- Holds a satellite antenna with built-in compass beside a drone's deck.
- Datum: a point on the side wall's flat skin, at half its height; y up, z outward.
- Wall: 1.9 mm skin, 47 mm high, with M3 x 10 screws and nuts at x = -15 and +15, y = 0.
- The deck plate above the wall has its underside at y = 23.5 and sticks out about 6 mm beyond the skin.
- Antenna: a puck 68 mm across, 49 g, glued on by its flat base. The base faces down at y = 64, with its axis at z = 21. A 2.5 mm lead leaves the middle of the base.
- Load: landing shocks of about 10 g, and rotor wash.
- 300 a year.

The bracket has to start on the wall, step out round the deck plate's edge and rise above it. Sintered PA12 makes that in one piece, without tooling that 300 a year would hardly repay, and it is non-magnetic beside the compass.

Two feet, 28 mm tall, stand on the skin below the plate. The arm begins 8 mm out, so it passes the plate's edge with about 2 mm to spare. It is 7 mm thick and narrows upward from both feet; a triangular window takes out the idle middle.

At the top a round pad, 25 mm across and 6 mm thick, gives the antenna its glue face. A 5 mm hole through the pad lets the lead out.

The screw heads sit at the bottom of deep recesses on 2.5 mm of nylon, so 10 mm screws reach their nuts.

The part in OpenSCAD (millimetres):

```openscad
// Antenna bracket.

$fn = 96;
eps = 0.01;

CLEAR = 3.4;  // M3
COVER_SEAT = 2.5;
ANTENNA_SCREWS = 15;
ANTENNA_AT = [0, 64, 21];
ANTENNA_ARM = [8, 15];

feet = [[-ANTENNA_SCREWS, 0], [ANTENNA_SCREWS, 0]];

// A hole going down from the origin.
module drill(d, depth) {
    translate([0, 0, -depth])
        cylinder(d = d, h = depth + eps);
}

// The face inside a belt round wheels [x, y, radius].
module belt(wheels) {
    hull()
        for (w = wheels)
            translate([w[0], w[1]])
                circle(r = w[2]);
}

// A face through corners [x, y], rounded by radius.
module outline(corners, radius) {
    offset(r = radius)
        offset(delta = -radius)
            polygon(corners);
}

// A slot along y.
module slot(length, width) {
    hull()
        for (side = [-1, 1])
            translate([0, side * (length - width) / 2])
                circle(d = width);
}

module bracket() {
    difference() {
        union() {
            translate([0, 0, ANTENNA_ARM[0]])
                linear_extrude(ANTENNA_ARM[1] - ANTENNA_ARM[0])
                    difference() {
                        belt([
                            [feet[0][0], feet[0][1], 5],
                            [feet[1][0], feet[1][1], 5],
                            [0, ANTENNA_AT[1] - 10, 9]
                        ]);
                        outline([[-11, 5], [11, 5], [0, 48]], 2);
                    }
            for (p = feet)
                translate(p)
                    linear_extrude(ANTENNA_ARM[0] + 1)
                        slot(28, 9.6);
            translate(ANTENNA_AT)
                rotate([90, 0, 0])
                    cylinder(r = ANTENNA_AT[2] - ANTENNA_ARM[0] - 0.5, h = 6);
        }
        for (p = feet)
            translate([p[0], p[1], ANTENNA_ARM[1]]) {
                drill(CLEAR, ANTENNA_ARM[1] + eps);
                drill(6.4, ANTENNA_ARM[1] - COVER_SEAT);
            }
        translate(ANTENNA_AT)
            rotate([-90, 0, 0])
                drill(5, 6 + eps);
    }
}

bracket();
```
